Our reactor's settling chamber needs a rim on which its lid seals. Customers keep ISO-K 160 spares, so it has to accept standard lids, centring rings and claws: 180 mm outside, 12 mm thick, bore 153 mm.

The chamber's shell is a 316L tube, 160 mm outside and 153 mm inside. Taking its upper end as datum, the sealing face lies 7 mm above. The centring ring's 152.7 mm lip drops 2 mm into the bore, and its O-ring covers the face from 158 to 169 mm diameter. Four claws hook under the rim, 3 mm below the datum, with teeth 18 mm wide that reach from 83 to 86.5 mm from the axis.

Each claw pulls with 1.9 kN; vacuum adds 2.1 kN on the lid. Powder must find no ledge inside. Gas enters the chamber at up to 180 °C, with metal-organic vapour. 20 a year.

The standard settles the outline; what remains is the seat on the shell and the back. The flange is 316L, for its weld to the shell, and is turned from hollow bar, because a solid disc would lose most of its metal to the 153 mm bore.

A socket in the underside, 160.2 mm wide and 5 mm deep, centres the flange on the shell and sets it square before welding. The bore has the shell's own 153 mm, so the inside runs on without a ledge.

The claws need a groove in the back, from 165 to 175 mm diameter and 2 mm deep, which keeps them from slipping outward. A tooth bears on about 3.5 × 18 = 63 mm², so 1.9 kN give 30 MPa. Ten millimetres of steel remain above the groove, and 7 mm above the socket.

The half-round groove in the rim takes the retaining ring of a standard bolted collar. The sealing face stays plain and flat.

The part in FreeCAD (millimetres):

```python
"""Top flange. Its underside is z = 0 and its sealing face z = 12; the shell's upper end, the brief's datum, is z = 5."""

import FreeCAD as App
import Part
from FreeCAD import Vector

SLIP = 0.1
LIP_EDGE = 0.3
ISO_D, ISO_T, ISO_EDGE, RIM_GROOVE_R = 180, 12, 0.7, 1.5
ISO_RECESS = 153
CLAW_IN, CLAW_OUT, CLAW_DEPTH = 165, 175, 2
SHELL_D = 160
SHELL_SOCKET = 5


def sleeve(d, bore, height):
    return Part.makeCylinder(d / 2, height).cut(Part.makeCylinder(bore / 2, height))


def iso_blank():
    """ISO-K 160 disc with the claw groove in its back, and in its rim the groove for a collar flange's retaining ring."""
    blank = Part.makeCylinder(ISO_D / 2, ISO_T)
    blank = blank.makeChamfer(ISO_EDGE, [e for e in blank.Edges if isinstance(e.Curve, Part.Circle)])

    blank = blank.cut(Part.makeTorus(ISO_D / 2, RIM_GROOVE_R, Vector(0, 0, ISO_T / 2)))
    rim_lips = [
        e for e in blank.Edges
        if e.Length > ISO_D and abs(e.CenterOfMass.z - ISO_T / 2) < RIM_GROOVE_R + 0.1
    ]
    blank = blank.makeChamfer(LIP_EDGE, rim_lips)

    blank = blank.cut(sleeve(CLAW_OUT, CLAW_IN, CLAW_DEPTH))
    claw_lips = [
        e for e in blank.Edges
        if isinstance(e.Curve, Part.Circle)
        and abs(e.CenterOfMass.z) < 0.01
        and e.Curve.Radius < CLAW_OUT / 2 + 0.1
    ]
    return blank.makeChamfer(LIP_EDGE, claw_lips)


flange = iso_blank()
flange = flange.cut(Part.makeCylinder(SHELL_D / 2 + SLIP, SHELL_SOCKET))
flange = flange.cut(Part.makeCylinder(ISO_RECESS / 2, ISO_T + 2, Vector(0, 0, -1)))

result = flange
Part.show(result)
```
